Handle of a 1000 V DC breaker, screening the live steel lever that it moves. Sizes in mm; radii are from the swing axis, 64 from the mounting panel.
- Swing: 18.5° up to ON, 16.5° down to OFF, 2.65° further to reset.
- Lever's bridge: 13 along the swing, 29.2 wide, 1.5 thick, outer face at radius 30.9. A 2.9×9.5 screw comes through it from inside, 1 left of its middle, on the grip's centre plane.
- Front cover: window 14.4 wide and 34 along the swing, centred on the grip, outer face at 37. Behind it is a collar of radius 33.4, relieved to 34.85 from 9.9 to 15.3 either side of the lever's middle.
- Case opening: 31 wide.
- Creepage from lever to window: 14 at least.
- Welded contacts: 120 N pull at the grip's end.
- Depth from panel: 135 at most.
- Arc gas nearby. 50,000 a year.

A hand on the grip is a few centimetres from a live lever, so the toggle is moulded in BMC, which insulates and doesn't melt.

- *Skirt:* nearly 30 mm wide and 2 mm thick, at 33 mm radius. It still laps the window by 3 mm at ON.
- *Ribs:* two on each side, 1.5 mm high. On the nearer side the path is 6.6 mm of skirt, 6 mm over the ribs and 2 mm round the edge, about 15 mm. Without ribs it would be 9.
- *Grip:* it ends at 58 mm radius, or 122 mm from the panel. With 120 N at its end, the 13.3 × 8.2 mm section near the root sees 120 × 21.5 / (13.3 × 8.2² / 6) = 17 MPa, which BMC bears.
- *Root:* it flares to 13.2 mm, so that the pull bears on the full 13 mm of the bridge.
- *Sides:* pockets leave a 3 mm web, so that the grip cures evenly.

The part in build123d (millimetres):

```python
"""Toggle."""

from build123d import *

DRAFT = 0.5
POLE = 17.5
GRIP_X = 16.5
GRIP_W = 14
SKIRT_R, SKIRT_W, GRIP_R = 33, 30.2, 58
SKIRT_END, SHED_H, SHED_W, SHEDS_X = 19.3, 1.5, 1.6, (11.1, 14.3)
STEEL = 1.5
LEVER_W = 29.2
BRIDGE = 30.9
BRIDGE_W = 13


def outline(*corners):
    """A polygon of (x, y) or, for a rounded corner, (x, y, radius)."""
    with BuildSketch() as s:
        Polygon(*[c[:2] for c in corners], align=None)
        for x, y, r in (c for c in corners if len(c) == 3):
            fillet(s.vertices().sort_by_distance((x, y, 0))[0], r)
    return s.sketch


def pane(w, l, *places, r=0):
    with BuildSketch() as s:
        with Locations(*places or [(0, 0)]):
            RectangleRounded(w, l, r) if r else Rectangle(w, l)
    return s.sketch


def rect(x0, x1, y0, y1, r=0):
    return pane(x1 - x0, y1 - y0, ((x0 + x1) / 2, (y0 + y1) / 2), r=r)


def disc(d, *places):
    with BuildSketch() as s:
        with Locations(*places or [(0, 0)]):
            Circle(d / 2)
    return s.sketch


def pad(sketch, start, end, taper=0, plane=Plane.XY, mode=Mode.ADD):
    """Extrudes a sketch between two levels; a positive taper narrows it on the way."""
    way, level = plane.z_dir * (end - start), plane.offset(start)
    prisms = extrude(level * sketch, way.length, dir=way.normalized(), mode=Mode.PRIVATE).solids()
    if taper:
        prisms = [s.draft(s.faces().filter_by(plane, reverse=True), Plane(level.origin, z_dir=way), taper) for s in prisms]
    add(prisms, mode=mode)


def cut(sketch, start=-99, end=99, taper=0, plane=Plane.XY):
    pad(sketch, start, end, taper, plane, Mode.SUBTRACT)


def trim(sketch, plane=Plane.XY):
    pad(sketch, -99, 99, 0, plane, Mode.INTERSECT)


def slab(sketch, start, end):
    """A profile whose two flat sides have draft away from the parting at Y = 0."""
    with BuildPart() as p:
        pad(sketch, start - 1, end + 1)
        trim(outline((start, 0), (start + 0.6, -60), (end - 0.6, -60), (end, 0), (end - 0.6, 60), (start + 0.6, 60)), Plane.ZY)
    return p.part


middle = POLE - GRIP_X
sides = (middle - SKIRT_W / 2, middle + SKIRT_W / 2)  # the skirt covers the whole lever, which may be live
with BuildPart() as p:
    pad(disc(2 * SKIRT_R) & rect(-40, 40, SKIRT_END, 40), *sides)  # laps the window by 3 at either end of the swing
    for x in (middle + side * shed for side in (-1, 1) for shed in SHEDS_X):  # ribs make the creepage to the window 15
        pad(disc(2 * (SKIRT_R + SHED_H)) & outline((-22, 22), (22, 22), (21.5, 40), (-21.5, 40)), x - SHED_W / 2, x + SHED_W / 2)
    cut(disc(2 * SKIRT_R - 4))
    trim(outline((sides[0], 0), (sides[1], 0), (sides[1] - 0.4, 40), (sides[0] + 0.4, 40)), Plane.ZY)
    # saddle for the lever's bridge
    pad(pane(LEVER_W - 6, BRIDGE_W + 4.4, (middle, 0)), BRIDGE + 0.5, BRIDGE - STEEL, 1, Plane.ZX)
    cut(rect(-BRIDGE_W / 2 - 0.15, BRIDGE_W / 2 + 0.15, 0, BRIDGE))
    # the grip's root flares out over the edges of the bridge
    grip = outline((-6.6, 31.8), (6.6, 31.8), (4.15, 35.4, 4), (3.1, GRIP_R, 2.6), (-3.1, GRIP_R, 2.6), (-4.15, 35.4, 4))
    add(slab(grip, -GRIP_W / 2, GRIP_W / 2))
    for side in (-1, 1):
        cut(pane(2.8, 3.8, (0, 46.6), (0, 53), r=0.5), side * 7, side * 1.5, 1)
        cut(disc(1.8, (0, 38)), side * 7, side * 4, 1)
    cut(disc(2.5), BRIDGE, BRIDGE + 9.5, DRAFT, Plane.ZX)

result = p.part
```
